- One of two sliding hooks that hold a drone's cargo box by its lid.
- Datum: the link's pin, 0.1 mm above the floor that the hook slides on; y outward, z up.
- Floor: 2.4 mm thick, with a slot 24.6 mm wide from y = 1.3 to 18.7. Guides 24.6 mm apart.
- Lid: top at z = −4, underside at −7.1. Its own slot ends at y = 18.6; the hook must reach under the card beyond.
- Retracting 11.7 mm must free the lid.
- Link: 2 mm thick, on a 2.5 mm shoulder screw with M3 × 4 thread. The crank arm above starts at z = 8.
- A frame plate at z = 18.5 is all that can stop the hook from lifting.
- A sideways-looking optical switch at y = 8, z = 11 must see the hook when shut.
- Load 37.5 N down; 200 a year.

The toe must slide under soft card without tearing it, so I want a wide, smooth, thin hook: 6061, milled from bar, 24 mm wide.

The slide is 5.5 mm thick, which puts the link's shoulder exactly below the crank. It runs on to y = 32, past the toe, so the load hangs over solid floor and doesn't tip the hook. A 4 mm leg drops through the slot to a 3 mm toe that ends at y = 28. That reaches 9.4 mm under the card, and 11.7 mm of travel clears it by 2.3 mm. The toe's end slopes at 30° to lift a lid that hangs low. At the end of its flat, 37.5 N × 6.5 mm gives only 7 MPa.

A cross fin from y = 6 to 10 rises to z = 18. It keeps the hook down, with 0.5 mm under the plate as drawn and 0.6 mm once the hook rests on the floor, and its end is the switch's target.

The part in FreeCAD (millimetres):

```python
"""Cargo hook. The origin lies under the link's pin."""

import math

import FreeCAD as App
import Part
from FreeCAD import Vector

FRAME_GAP = 30
PLATE_T = 1.5
DECK = FRAME_GAP / 2 + PLATE_T  # from the frame's middle to the frame plate's outer face; BOX_TOP and LATCH_FLOOR count from that middle too
BOX_TOP = -39
CARD = 1.5
LATCH_FLOOR = -35
HOOK_W = 24
HOOK_T = 5.5
HOOK_SPAN = (-8, 32)
HOOK_LEG = (14, 18)
HOOK_TOE = 28
HOOK_GRIP, HOOK_FIN, TOE_T = BOX_TOP - 2 * CARD - 0.1 - LATCH_FLOOR, -DECK - 0.5 - LATCH_FLOOR, 3
FIN_AT = (6, 10)
RAMP_H = 2
RAMP_ANGLE = 30

ramp_l = RAMP_H / math.tan(math.radians(RAMP_ANGLE))
profile = [
    (HOOK_SPAN[0], 0),
    (HOOK_LEG[0], 0),
    (HOOK_LEG[0], HOOK_GRIP - TOE_T),
    (HOOK_TOE, HOOK_GRIP - TOE_T),
    (HOOK_TOE, HOOK_GRIP - RAMP_H),  # the ramp lifts a lid that hangs low
    (HOOK_TOE - ramp_l, HOOK_GRIP),
    (HOOK_LEG[1], HOOK_GRIP),
    (HOOK_LEG[1], 0),
    (HOOK_SPAN[1], 0),
    (HOOK_SPAN[1], HOOK_T),
    (FIN_AT[1], HOOK_T),
    (FIN_AT[1], HOOK_FIN),  # runs under the lower plate, so the hook can't lift
    (FIN_AT[0], HOOK_FIN),
    (FIN_AT[0], HOOK_T),
    (HOOK_SPAN[0], HOOK_T),
]
points = [Vector(-HOOK_W / 2, y, z) for y, z in profile]
hook = Part.Face(Part.makePolygon(points + points[:1])).extrude(Vector(HOOK_W, 0, 0))
hook = hook.cut(Part.makeCylinder(1.5, HOOK_T + 2, Vector(0, 0, -1)))

result = hook
Part.show(result)
```
